A small sprung arm holds up the user's elbow beside a forearm cradle. It needs a pivot that stands out from a sheet bracket.

- Bracket: 3 mm plate with a 4.5 mm hole, reached from behind by an M4 x 8 screw.
- Next to the plate, a torsion spring lies round the pivot. It is 12.6 mm inside and 7.9 mm long, and must not bind as it winds up.
- Then comes the arm, in a flanged plastic bush of 8 mm bore, 7.5 mm long. Its 15 mm flange faces the bracket.
- A 12 mm washer and another M4 x 8 screw are to keep the arm on, yet leave it free to turn.
- Side load at the bush: about 265 N, with the elbow pressed down on its stop.
- Wiped daily; 200 a year.

Two neighbours share the pivot, so it has two diameters. The foot is 11 mm across, which leaves 0.8 mm all round inside the coil for winding up. It is 8 mm long, just more than the spring, and its end is the shoulder for the bush's flange.

The journal is 7.96 mm across and 7.6 mm long. That is 0.1 mm longer than the bush, so the outer washer clamps on the stud and the arm still turns.

One M4 thread runs right through and serves both screws. They reach in 5 and 7 mm, so in 15.6 mm they never meet. At the step, 265 N acting about 4 mm out gives roughly 23 MPa in the tube, so strength leaves the material open. I choose 303 stainless for the wiping and for a smooth running face. It is turned in one piece, with a 0.3 mm chamfer to lead into the bush.

The model, in build123d:

```python
"""Elbow stud."""

from build123d import *

LEAD = 0.3  # lead-in of pins and seats
ARBOR_D, ARBOR_L = 11, 8
BUSH = (8, 10, 7.5, 15, 1)  # flanged bush: bore, outside, long, flange across, thick
JOURNAL_PLAY, JOURNAL_L = 0.04, 7.6
REST_SCREW = 4
UP = (Align.CENTER, Align.CENTER, Align.MIN)

top = ARBOR_L + JOURNAL_L
with BuildPart() as stud:
    Cylinder(ARBOR_D / 2, ARBOR_L, align=UP)
    Cylinder((BUSH[0] - JOURNAL_PLAY) / 2, top, align=UP)
    chamfer(stud.faces().sort_by(Axis.Z)[-1].edges(), LEAD)
    Hole(REST_SCREW / 2)

result = stud.part
```
